The square shell of a vacuum oven's chamber is made as two equal halves, left and right. Design the half.
- Datum: the chamber's axis at the mouth's front face; y back.
- The front flange ends at y 5. Its opening is 228 square with R8 corners, and the shell continues it without a step.
- The back plate starts at y 304.
- Stiffening hoops surround the shell at y 99 to 104 and 201 to 206.
- Flat heaters, 180 high and 60 wide, are clamped to the outside of each side wall. Aluminium sheets carry their heat round roof and floor, and stop 7 short of the middle on each side.
- Full vacuum inside: 0.101 N/mm² on every wall, for hours, with the wall under the heaters near 300 °C by estimate.
- Shut off, the chamber may gain 0.1 mbar in 30 minutes. No paint, zinc or grease inside.
- 800 halves a year.

A closed square tube can't come off a press brake, but a U can. Each half is therefore one side wall with half of the roof and floor: 233 across, with legs of 116.5. The two seams then run along the middle of roof and floor, in the 14 mm strip that the heat-spreading sheets leave free, and the heaters lie on plain, flat wall.

Stainless 304 stands the heat bare, gives off little gas and welds tight. The halves are laser cut, folded, TIG welded and passivated.

The longest strip without support is the 98 from the rear hoop to the back. As a clamped strip of 2.5 mm it sees 0.101 x 98² / (2 x 2.5²) = 78 MPa. At 2 mm it would be 121 MPa, about what this steel yields at when it is so hot.

The inside radius is 8, to meet the flange's opening. That leaves 212 of flat side wall for a heater of 180. The length is 299, from flange to back plate.

The part in build123d (millimetres):

```python
"""Chamber half. A side wall with half of roof and floor, lying on its side; the seams run clear of heaters and spreaders.

Here y 0 is the flange's rear face, 5 behind the brief's datum."""

from build123d import *

BACK = Vector(0, 1, 0)
BORE, BORE_DEPTH, BORE_R, WALL = 228, 304, 8, 2.5
FLANGE_T = 5
SHELL = BORE + 2 * WALL


def bent(points, t, r=None):
    """Section of a folded sheet: the metal lies left of the path, with inside radius r (t if left out)."""
    path = [Vector(p) for p in points]
    ways = [(b - a).normalized() for a, b in zip(path, path[1:])]
    lefts = [Vector(-w.Y, w.X) for w in ways]
    corners = [p + (m + n) * (t / (1 + m.dot(n))) for p, m, n in zip(path[1:], lefts, lefts[1:])]
    with BuildSketch() as section:
        Polygon(*path, path[-1] + lefts[-1] * t, *corners[::-1], path[0] + lefts[0] * t, align=None)
        for p, q, u, v in zip(path[1:], corners, ways, ways[1:]):
            inside, outside = (q, p) if u.cross(v).Z > 0 else (p, q)
            fillet(section.vertices().sort_by_distance(inside)[0], r or t)
            fillet(section.vertices().sort_by_distance(outside)[0], (r or t) + t)
    return section.sketch


edge = SHELL / 2
with BuildPart() as part:
    extrude(Plane.XZ * bent([(-edge, 0), (-edge, -edge), (edge, -edge), (edge, 0)], WALL, BORE_R), BORE_DEPTH - FLANGE_T, dir=BACK)

result = part.part
```
